The front of a water bath's control box needs a smooth, wipeable face around its display and two rocker switches, to carry the markings. Positions are from the centreline of the cut-outs and the box's lower edge.

- The steel front is 0.8 mm thick, 103 mm wide and 210 mm high, and painted on both faces. The centreline is 52 mm from its left edge. Its sides are bent back with a 1.8 mm outside radius, so it is flat only from 1.8 to 101.4 mm from that edge.
- Display frame: centre 124.5 mm up, 81 x 47 mm outside. It enters a 74.4 x 40.4 mm cut-out with side clips 75.8 mm across.
- Switches: centres 21.25 mm left and right, 64.5 mm up, frames 26 x 31 mm. They enter cut-outs 22 mm wide and 28 mm high with clips 29.1 mm across, top to bottom.
- Frames go in after this part, rest on it and hide its inner edges. The switches' clips grip 1.0 mm and the display's 1.0 to 1.3 mm, steel and paint included.
- Wet fingers, spilled water and 70% ethanol.
- 3,000 a year.

The clips set the thickness: they grip 1.0 mm and the bare steel takes 0.8 mm, so 0.2 mm is left for film and adhesive together, 0.15 and 0.05 mm. Polyester film is made that thin and stands water and ethanol. It is cut with a steel-rule die and stuck on.

That sum leaves no room for the paint. At a usual 0.06 to 0.08 mm a side, it brings steel, paint and overlay to 1.12 to 1.16 mm. The display's clips take that, but the switches' clips are 0.12 to 0.16 mm short and will not catch. The designer who chooses the switches is therefore asked to order them with clips for 1.2 mm, which leaves 0.04 to 0.08 mm of play. The overlay stays 0.2 mm thick.

The sheet is 97 x 148 mm, centred 105 mm above the box's lower edge, and so surrounds all three controls.

The bend at the right sets the width. The right edge of a 99 mm sheet would lie 101.5 mm from the front's left edge, 0.1 mm onto the bend, and further if the film is misplaced, where it can lift. The 97 mm width keeps the edge 0.9 mm clear of the bend and leaves 10.5 mm of film beside the display.

Each opening is 0.75 mm larger all round than the cut-out behind it. The display's is 75.9 x 41.9 mm and the switches' are 23.5 x 29.5 mm. The clips, 75.8 and 29.1 mm across, therefore just clear a film that is placed true, and a slightly misplaced film does not cover a cut-out.

The frames still hide the edges. The display's overlaps the film by 2.5 mm, the switches' by 1.25 mm at the sides and 0.75 mm above and below.

The narrowest strip, beside the display, is 10.5 mm wide, so the film holds together while it is peeled and placed.

CAD program (build123d, mm):

```python
"""Overlay."""

from build123d import *

OVERLAY_W, OVERLAY_H, OVERLAY_T, OVERLAY_Z = 97, 148, 0.2, 105  # the width keeps the film off the front's bends
BEZEL_Z = 124.5
COLLAR_W = 74
COLLAR_H = 40
ROCKER_PITCH = 42.5
ROCKER_Z = 64.5
ROCKER_CUT = (22, 28)


def front_cutouts(grow=0):
    with BuildSketch() as holes:
        with Locations((0, BEZEL_Z)):
            RectangleRounded(COLLAR_W + 0.4 + grow, COLLAR_H + 0.4 + grow, 1)
        with Locations((-ROCKER_PITCH / 2, ROCKER_Z), (ROCKER_PITCH / 2, ROCKER_Z)):
            RectangleRounded(ROCKER_CUT[0] + grow, ROCKER_CUT[1] + grow, 0.5)
    return holes.sketch


with BuildPart() as overlay:
    with BuildSketch():
        with Locations((0, OVERLAY_Z)):
            RectangleRounded(OVERLAY_W, OVERLAY_H, 0.5)
        add(front_cutouts(1.5), mode=Mode.SUBTRACT)
    extrude(amount=OVERLAY_T)

result = overlay.part
```
